- Leads filtered air from a floor robot's dust bin to its fan. A separate lid is welded on top.
- Datum: floor under mid-axle; x left, y rear, z up (mm).
- Bin: outlet in its side wall at x 60, y 18 to 43, z 77 to 87.5. The bin is lifted out often, past a 4 mm foam gasket stuck to the duct.
- Fan: inlet 25 across, facing up, at (102, 84), z 68, with a 4 mm foam ring, 40 across, on it. The fan stands on soft mounts.
- Chassis posts for 2.9 screws: (56, 60) and (60, 84), tops at z 79.
- Deck above at z 92.
- Air: up to 18 l/s, or 19.5 kPa below the room's pressure.
- 200,000 a year.

The air has to turn twice, out of the bin sideways and then down into the fan, with little height under the deck. I make the duct a shallow tray, open at the top, so that the bent channel can be moulded without slides and closed by a flat lid. It runs from z 75 to 89.5, which leaves 2.5 mm for the lid.

Its mouth stands at x 62.85, so the bin squeezes the 4 mm gasket to about 2.9 mm. Over the fan a round spout, 30 mm outside and 26 mm inside, ends at z 70.8 and squeezes the foam ring to 2.8 mm. Foam at both ends also keeps the fan's shaking out of the duct.

ABS welds well to a lid of the same material; the floor is 1.8 mm, the channel's walls are 1.6 to 1.8 mm, or 2 mm above the ears, and the spout's wall is 2 mm. Two ears at z 79 carry the duct.

Four details follow from the loads and the mould:

- Each ear has a rib on top. At 19.5 kPa the spout's 531 mm² draw the duct down with 10 N, over 40 mm beyond the posts. Flat ears of 2.5 mm would give some 4 mm there, so the foam ring, with 2.8 mm left, would be squeezed nearly flat and pass the fan's shaking on. The rib is 1 mm thick and 7 mm high, and runs from 4 mm beside the screw's axis to the duct's wall; that leaves about 0.6 mm, and the ring keeps 2.2 mm.
- The spout is no more than 30 mm outside. At 34 mm its wall would be 4 mm thick, which would sink and slow the moulding; the 2 mm wall still lands on the foam ring.
- The mouth has a flange, 2 mm outward along the floor and both side walls. The bare edge would back and hold only 1.8 mm of the gasket's 4 mm wide frame, and the bin rubs past it at every lift; with the flange it is 3.8 mm. Along the top only the lid's 1.8 mm edge holds the gasket, since the deck leaves no height for a flange. I ask the lid's designer for a strip under that edge, 2 mm deep and 25 mm long, which ends level with the top of the bin's port. I also ask whoever lays the leads and the hose past the mouth to move them 2 mm aside.
- Above the ears, where only the upper half of the mould reaches, the wall's outside leans in by 0.6 degrees toward the top. With the lean of the other walls it would stand out by 0.08 mm at the top and catch. This makes the wall 0.3 mm thicker at the ear and 0.1 mm at the top.

The bin's port is the narrow place: 25 by 10.5 mm gives 69 m/s at 18 l/s. The channel behind it is about as large, and the spout has twice the area.

The model, in build123d:

```python
"""Fan duct."""

import math
from build123d import *

DRAFT = 0.6
CLEAR = 3.3
FRAME_EAR_Z = 79
EAR_TOP = FRAME_EAR_Z + 2.5
FAN_AT = (102, 84)
FAN_TOP = 68
DUCT_X, DUCT_Z, DUCT_TOP, DUCT_EARS = 62.85, 75, 89.5, [(56, 60), (60, 84)]


def polar(radius, degrees, about=(0, 0)):
    return about[0] + radius * math.cos(math.radians(degrees)), about[1] + radius * math.sin(math.radians(degrees))


def bearing(a, b):
    return math.degrees(math.atan2(b[1] - a[1], b[0] - a[0]))


def disc(d, at=(0, 0)):
    with BuildSketch() as outline:
        with Locations(at):
            Circle(d / 2)
    return outline.sketch


def poly(points, r=0):
    area = sum(a[0] * b[1] - a[1] * b[0] for a, b in zip(points, points[1:] + points[:1]))
    with BuildSketch() as outline:
        Polygon(*(points if area > 0 else points[::-1]), align=None)
        if r:
            fillet(outline.vertices(), r)
    return outline.sketch


def hull(*circles, grow=0):
    """The outline stretched round circles (centre, radius)."""
    outer = [max(circles, key=lambda c: c[0][0] * math.cos(k / 100) + c[0][1] * math.sin(k / 100) + c[1]) for k in range(628)]
    ring = [c for c, before in zip(outer, outer[-1:] + outer) if c != before]
    normals = [bearing(a, b) - math.degrees(math.acos((ra - rb) / math.dist(a, b))) for (a, ra), (b, rb) in zip(ring, ring[1:] + ring[:1])]
    with BuildSketch() as outline:
        with BuildLine():
            for k, (centre, radius) in enumerate(ring):
                after, radius_after = ring[(k + 1) % len(ring)]
                CenterArc(centre, radius + grow, normals[k - 1], (normals[k] - normals[k - 1]) % 360)
                Line(polar(radius + grow, normals[k], centre), polar(radius_after + grow, normals[k], after))
        make_face()
    return outline.sketch


def pad(outline, z0, z1, draft=DRAFT, on=Plane.XY):
    """The outline, drawn at z0, extruded to z1; it narrows on its way by the draft."""
    way = math.copysign(1, z1 - z0)
    solid = Solid.extrude(outline.face().moved(Pos(0, 0, z0)), (0, 0, z1 - z0))
    if draft:
        sides = [face for face in solid.faces() if abs(face.normal_at().Z) < 0.5]
        solid = solid.draft(sides, Plane((0, 0, z0), z_dir=(0, 0, way)), draft)
    return on.location * solid


def post(at, d, z0, z1, draft=DRAFT, on=Plane.XY):
    """A boss or a cored hole, d across at z0."""
    base, high = Plane((*at, z0), x_dir=(1, 0, 0), z_dir=(0, 0, z1 - z0)), abs(z1 - z0)
    return on.location * (Solid.make_cone(d / 2, d / 2 - high * math.tan(math.radians(draft)), high, base) if draft else Solid.make_cylinder(d / 2, high, base))


def pin(at, d, z0, z1, on=Plane.XY):
    return post(at, d, z0, z1, 0, on)


def cut(*solids):
    add(list(solids), mode=Mode.SUBTRACT)


def duct_plan(inset=0, mouth=0):
    return poly([(DUCT_X + mouth, 16 + inset), (88 - inset * 0.7, 16 + inset), (96 - inset, 40), (110 - inset, 66), (FAN_AT[0], FAN_AT[1]), (84.5 + inset, 86), (76 + inset, 56), (72 + inset * 0.6, 45 - inset), (DUCT_X + mouth, 45 - inset)]) + disc(38 - 2 * inset, FAN_AT)


def ear_plan(at):
    return hull((at, 3.8), ((84, at[1] - 6), 4.5))


def ear_rib(at):
    """It stiffens the ear, from 4 mm beside the screw's axis to the duct's wall."""
    end = (84, at[1] - 6)
    return pad(hull((polar(4.5, bearing(at, end), at), 0.5), (end, 0.5)), EAR_TOP, EAR_TOP + 7)


def wall_over_ear(at):
    """The upper half of the mould makes its outside, which therefore leans in; the halves shut beside it at 3 degrees."""
    return pad(duct_plan(-0.2), EAR_TOP, DUCT_TOP) & pad(ear_plan(at), EAR_TOP, DUCT_TOP, -3)


with BuildPart() as duct:
    add(pad(duct_plan(), DUCT_TOP, DUCT_Z))
    add([post(FAN_AT, 30, DUCT_Z, FAN_TOP + 2.8), *(pad(ear_plan(at), FRAME_EAR_Z, EAR_TOP, 0) for at in DUCT_EARS)])
    add([wall_over_ear(at) for at in DUCT_EARS])
    add([ear_rib(at) for at in DUCT_EARS])
    add(pad(poly([(DUCT_X, 14), (DUCT_X + 1.6, 14), (DUCT_X + 1.6, 47), (DUCT_X, 47)]), DUCT_TOP, DUCT_Z - 2))  # the mouth's flange, which backs the gasket
    cut(pad(duct_plan(1.8, -3), DUCT_TOP, DUCT_Z + 1.8), post(FAN_AT, 26, DUCT_Z + 2, FAN_TOP), *(pin(at, CLEAR, DUCT_Z, DUCT_TOP) for at in DUCT_EARS))

result = duct.part
```
